- Joins the sensor leads of a seabed crawler to one data and supply lead. It is filled with oil, held 0.5 bar above the sea down to 6000 m.
- In its walls: 16 bulkhead connectors and one oil hose, all M16 x 1.5, with nuts 22 across flats.
- Inside: a terminal rail 244 long, 60 wide and 50 high, held by two M4 screws 220 apart.
- On top: a flat lid, opened on deck, sealed by an O-ring of 3 cord.
- Below: a steel floor with four holes for M8 screws from underneath, 255 x 180 apart.
- One small zinc anode on an M8 screw.
- It must stay tight in sea water for years of dives.
- One a year.

Oil balances the depth, so the walls see only 0.5 bar; threads and seals decide their thickness. I mill a tub of 280 x 380 x 100 from a 6061 block. With no welds there is nothing to leak or warp, and hard anodising protects it along with the anode. The hard coat insulates, so the anode's M8 thread and the face under the anode are masked and stay bare; otherwise the anode would protect nothing.

The walls are 25. That takes the connectors' threads, and leaves width on the rim for an O-ring groove 4 x 2.3 inside eight M8 lid screws, so no screw hole can leak.

Nine ports on one long side and eight on the other stand 35 apart; the second side leaves its middle place free. A nut is 25.4 over its corners, which leaves nearly 10 for a spanner.

The floor is 20 thick and takes the rail's M4 threads blind. The M8 mounting holes are drilled almost 24 deep and would break through it, so they run up into the walls, 127.5 from the middle. The pocket's corners have a radius of 16 for a stout cutter.

The model, in CadQuery:

```python
"""Signal box."""

import cadquery as cq

SIDES = (1, -1)
CASE_WALL = 25
CASE_R = 16
GROOVE_W = 4
GROOVE_DEPTH = 2.3
GROOVE_OUT = 4.5
CASE_PLUG_Z = 45
JUNCTION_W = 280
JUNCTION_L = 380
JUNCTION_H = 100
JUNCTION_FLOOR = 20
JUNCTION_SCREWS = [(a * 130, y) for a in SIDES for y in (-180, 0, 180)] + [(0, b * 180) for b in SIDES]
JUNCTION_BOLTS = [(a * 127.5, b * 90) for a in SIDES for b in SIDES]
SIGNAL_PLUG_Y = range(-140, 141, 35)
TERMINAL_BOLT = 110
PITCH = {3: 0.5, 4: 0.7, 6: 1, 8: 1.25, 10: 1.5, 12: 1.75, 16: 2, 20: 2.5, 24: 3, 36: 4}


def tapped(body, face, m, depth, places):
    """Blind threads that go in along -z of each place, with the core hole three pitches deeper."""
    core = round(m - PITCH[m] + 0.01, 1)
    for d, deep in ((m, depth), (core, depth + 3 * PITCH[m])):
        body = body.cut(face.pushPoints(places).circle(d / 2).extrude(-deep))
    return body


def plate(width, length, t, r=10, z=0):
    """A plate with round corners."""
    return (
        cq.Workplane("XY", origin=(0, 0, z))
        .box(width, length, t, centered=(True, True, False))
        .edges("|Z")
        .fillet(r)
    )


def rim_plate(width, length, z, out=GROOVE_OUT):
    """A plate as deep as the groove, so far outside a case's pocket."""
    a, b = (side - 2 * CASE_WALL + 2 * out for side in (width, length))
    return plate(a, b, GROOVE_DEPTH, CASE_R + out, z - GROOVE_DEPTH)


def case(width, length, height, floor_t, plugs):
    """A tub that is open at the top; plugs lists the threads in its walls as (diameter, side, y)."""
    body = plate(width, length, height, 12)
    body = body.cut(plate(width - 2 * CASE_WALL, length - 2 * CASE_WALL, height, CASE_R, floor_t))
    outer, inner = (rim_plate(width, length, height, GROOVE_OUT + s * GROOVE_W / 2) for s in SIDES)
    body = body.cut(outer.cut(inner))
    for d, side, y in plugs:
        body = body.cut(
            cq.Workplane("YZ", origin=(side * width / 2, y, CASE_PLUG_Z))
            .circle(d / 2)
            .extrude(-side * CASE_WALL)
        )
    return body


SIGNAL_PLUGS = [(16, side, y) for side in SIDES for y in SIGNAL_PLUG_Y if side > 0 or y]

top = cq.Workplane("XY", origin=(0, 0, JUNCTION_H))
bottom = cq.Workplane(cq.Plane(origin=(0, 0, 0), xDir=(1, 0, 0), normal=(0, 0, -1)))
floor = cq.Workplane("XY", origin=(0, 0, JUNCTION_FLOOR))
JUNCTION_ANODE = cq.Workplane("XZ", origin=(-60, -JUNCTION_L / 2, JUNCTION_H / 2))

part = case(JUNCTION_W, JUNCTION_L, JUNCTION_H, JUNCTION_FLOOR, SIGNAL_PLUGS)
part = tapped(part, top, 8, 20, JUNCTION_SCREWS)
part = tapped(part, bottom, 8, 20, JUNCTION_BOLTS)
part = tapped(part, floor, 4, 10, [(0, s * TERMINAL_BOLT) for s in SIDES])
part = tapped(part, JUNCTION_ANODE, 8, 14, [(0, 0)])

result = part
```
